- Closes the service opening in the back of a robot's cast-iron turret.
- Opening: 340 mm wide, 240 mm high, corners R24. Round it lies a flat recess 400 × 286 mm, up to 4 mm deep, on the same centre. The wall left there is 6 mm thick in the middle and about 9 mm at the sides.
- Behind it stands a 5.5 kW servo motor that needs air, with its power connectors beside it. Fingers must stay out.
- A fitter takes the cover off to reach motor and connectors.
- Dusty hall, painted machine, no load beyond a knock.
- Yearly need: 300.

This is a lid with no load, so it is a flat 2 mm sheet of S235, laser-cut and painted. At 390 × 270 mm with R12 corners it drops into the recess with 5 mm to spare at the sides and 8 mm above and below. It laps the opening by 25 mm at the sides and 15 mm at top and bottom.

Six M5 screws stand in two columns 368 mm apart, where the wall beside the opening can be tapped. They come out from behind with one key.

One upright slot, 220 × 10 mm, lets air to the motor. At 10 mm wide it keeps out a 12 mm test finger. It lies 50 mm to one side of the middle.

CAD program (OpenSCAD, mm):

```openscad
// Back cover.

$fn = 96;

M5_CLEAR = 5.5;  // ISO 273
BACK_COVER = [390, 270, 2];
BACK_COVER_R = 12;
BACK_SLOT = [220, 10];
BACK_SLOT_AT = 50;
BACK_COVER_SCREWS = [for (x = [-184, 184], y = [-110, 0, 110]) [x, y]];

module rounded_rectangle(size, r) {
    offset(r = r)
        square([size[0] - 2 * r, size[1] - 2 * r], center = true);
}

// Slot along y, with its overall length and its width
module slot(length, width) {
    hull()
        for (y = [-1, 1] * (length - width) / 2)
            translate([0, y])
                circle(d = width);
}

module cover() {
    linear_extrude(height = BACK_COVER[2])
        difference() {
            rounded_rectangle(BACK_COVER, BACK_COVER_R);
            for (p = BACK_COVER_SCREWS)
                translate(p)
                    circle(d = M5_CLEAR);
            translate([BACK_SLOT_AT, 0])
                slot(BACK_SLOT[0], BACK_SLOT[1]);  // it lets air to the waist motor
        }
}

cover();
```
